- Sits between a toy drone's slide-in battery and the bay's door. It keeps the battery's plug home, and pushes the door open once its catch is released.
- Datum: centre of the battery's tail face, 25 mm wide and 8.5 high, with edges rounded by 1.2.
- Door: a flat wall about 16 mm wide and 7 high, 2.25 mm behind that face. With the longest battery in the shortest bay the gap closes to 1.45.
- Under that wall the door has a hard ledge, also about 16 mm wide. It stands 0.9 mm behind the battery's face, or 0.1 with the longest battery, and its top is 3.3 mm below the datum.
- It must stay on the battery when that is drawn out, so that it can't get lost.
- Load: a 14 g battery, in a 1.5 m drop onto the tail 0.2 J. Pressed for weeks, released at each change.
- 100,000 a year, and one more with each spare battery.

The gap varies by 0.8 mm, and the push has to last through all of it. Foam does this in one piece. Its push roughly doubles between a squeeze of a quarter and one of a half, which a thumb on the door still overcomes if the foam is soft.

At 3 mm thick, the pad is squeezed by a quarter in the normal gap and by about half, 1.55 mm, in the tightest. It still isn't crushed solid there, so the door can close.

The battery's tail is flat over 8.5 − 2 × 1.2 = 6.1 mm of its height. The pad is 6 mm high to stick on that flat alone, and 16 mm wide to use the door's wall. Its lower edge clears the door's ledge by 3.3 − 6 / 2 = 0.3 mm, so it mustn't be stuck on lower than that.

The pad can't take the blow of a drop. The battery meets the ledge after 0.9 mm, and to stop 0.2 J by then the pad would have to push with 0.2 / 0.0009 = 220 N on average. Soft foam gives a few newtons, so the ledge strikes the soft pouch along its lower edge. Drop tests must show that the pouch bears this before the door's mould is cut; if it dents, the door needs a broader stop.

It is die cut from self-adhesive sheet, so the glue comes with it and it stays on the battery. The corners are rounded by 0.8 mm, which makes them slower to peel. How much push is left after weeks under pressure is to be tested.

CAD program (CadQuery, mm):

```python
"""Cell pad."""

import cadquery as cq

FOAM_R = 0.8
CELL_PAD = (16, 6, 3)                                       # on the pouch's tail; the door squeezes it by a quarter

result = (
    cq.Workplane("XY")
    .box(*CELL_PAD, centered=(True, True, False))
    .edges("|Z")
    .fillet(FOAM_R)
)
```
